On each side of a forearm rest, a bracket anchors a strap 68 mm wide and 1.5 mm thick, which passes through it and folds back over itself. It sits on the flat outside of the box, on two M5 threads 64 mm apart; above their line the side is flat for 19 mm, then rounds inward to its top at 23 mm. The strap pulls with 200 N, inward and up in the proportion 4 to 3, about 27 mm above the threads. The machine is rented out, used indoors and wiped with disinfectant, and 1,200 brackets are needed a year.

The strap has to leave level with the box's top edge, so its slot lies 24.5 mm above the screws. It is 70 x 4 mm, for a strap of 68 x 1.5. Above it a 6 mm bar takes the whole pull.

That bar decides the material. Taken as simply supported over 70 mm, it sees 160 N inward (1,400 N mm / 9.2 mm3 = 151 N/mm2) and 120 N upward (1,050 / 18.2 = 58). The sum of 209 N/mm2 is safe in S355 steel, but would bend common aluminium sheet of the same 3.04 mm.

The bracket is a flat laser-cut plate, tumbled so that the edges do not cut the strap, and powder-coated. Two 16 mm wide legs with round ends carry the M5 screws, with an open arch between them. The outer corners have a 4 mm radius.

The part in CadQuery (millimetres):

```python
"""Strap bracket."""

import cadquery as cq

BRACKET_T = 3.04
M5_CLEAR = 5.5
BRACKET_PITCH = 64
BRACKET_LEG, BRACKET_ARCH, BRACKET_H = 16, 10.5, 32.5  # a leg's width, and heights above the screws
BRACKET_R = 4
BRACKET_SLOT_L, BRACKET_SLOT_W, BRACKET_SLOT_Z = 70, 4, 24.5

half, inner = (BRACKET_PITCH + BRACKET_LEG) / 2, (BRACKET_PITCH - BRACKET_LEG) / 2
outline = (
    cq.Workplane("XY")
    .moveTo(inner, 0)
    .threePointArc((BRACKET_PITCH / 2, -BRACKET_LEG / 2), (half, 0))
    .lineTo(half, BRACKET_H)
    .lineTo(-half, BRACKET_H)
    .lineTo(-half, 0)
    .threePointArc((-BRACKET_PITCH / 2, -BRACKET_LEG / 2), (-inner, 0))
    .lineTo(-inner, BRACKET_ARCH)
    .lineTo(inner, BRACKET_ARCH)
    .close()
)
bracket = (
    outline.extrude(BRACKET_T)
    .edges("|Z")
    .edges("not <Y")
    .fillet(BRACKET_R)
    .faces(">Z")
    .workplane(origin=(0, 0, 0))
    .rarray(BRACKET_PITCH, 1, 2, 1)
    .hole(M5_CLEAR)
    .faces(">Z")
    .workplane(origin=(0, 0, 0))
    .pushPoints([(0, BRACKET_SLOT_Z)])
    .slot2D(BRACKET_SLOT_L, BRACKET_SLOT_W)
    .cutThruAll()
)

result = bracket
```
